An outdoor car charger's box, up to 55 kg with its door, hangs on a steel post by four hooked lugs. Two rails on the post, 360 mm apart, carry two lugs each. We need 4,000 rails a year.

Datum: the middle of the post's front face, on the rail's bolt line. The post is 185 mm wide, with M8 nuts at x = -60, 0 and 60. The box's flat back stands 25 mm in front of it.

The lugs are 50 mm wide, centred at x = ±150, and sit 25 mm above the bolt line. Their hooks drop 27 mm, starting 1.2 mm behind the plane of the post's face. An M6 screw comes down through each lug, 12.5 mm from the box.

Someone may pull with 500 N at the middle of the box's top, 464 mm above the lower rail. With the weight acting 90 mm ahead of the post, the upper rail sees 500 x 464 / 360 + 540 x 90 / 360 = 780 N forward, 390 N a lug.

The rail has to bolt flat to the post, yet leave free space behind its ends for the hooks. A channel folded from 2 mm S235 does both. It is laser-cut, bent and powder coated, and needs no tool of its own.

It is 380 mm long, 50 high and 25 deep. The ends stand out past the post and run 15 mm beyond the lugs. The web lies on the post and the flanges reach the box's back, so the box is also supported when pushed from the front. The M8 heads sit inside the channel, clear of the box.

Each lug pulls 90 mm outside the last bolt: 390 x 90 = 35 N m. At the bolt slot the section modulus is about 0.62 cm³, which gives 57 MPa, about a quarter of the yield strength.

The three slots, 15 x 9 mm, let the rail shift 3.5 mm either way to line up with the lugs. Two 8.7 mm holes in the upper flange take press-in M6 nuts, so the lug screws go in from above.

The part in CadQuery (millimetres):

```python
"""Hanger rail. The origin is on the bolt line in the plane of the box's back, 25 mm in front of the post's face; y runs back to the post."""

import cadquery as cq

STOUT = 2
HANGER_L = 380
HANGER_H = 50
HANGER_D = 25
HANGER_BOLT_XS = (-60, 0, 60)
LUG_XS = (-150, 150)
LUG_SCREW_Y = 12.5
CLINCH = {3: (4.2, 6.3, 1.5), 4: (5.4, 7.9, 2), 5: (6.4, 8.7, 2), 6: (8.7, 11, 4)}  # hole, body, height

# the inside radius of the folds is one thickness
inside = (
    cq.Workplane("XY")
    .box(HANGER_L, HANGER_D - STOUT, HANGER_H - 2 * STOUT, centered=(True, False, True))
    .edges("|X and >Y")
    .fillet(STOUT)
)

rail = (
    cq.Workplane("XY")
    .box(HANGER_L, HANGER_D, HANGER_H, centered=(True, False, True))
    .edges("|X and >Y")
    .fillet(2 * STOUT)
    .cut(inside)
)

slots = (
    cq.Workplane("XZ", origin=(0, HANGER_D, 0))
    .pushPoints([(x, 0) for x in HANGER_BOLT_XS])
    .slot2D(15, 9)
    .extrude(STOUT)
)
lug_holes = (
    cq.Workplane("XY", origin=(0, 0, HANGER_H / 2))
    .pushPoints([(x, LUG_SCREW_Y) for x in LUG_XS])
    .circle(CLINCH[6][0] / 2)
    .extrude(-STOUT)
)

result = rail.cut(slots).cut(lug_holes)
```
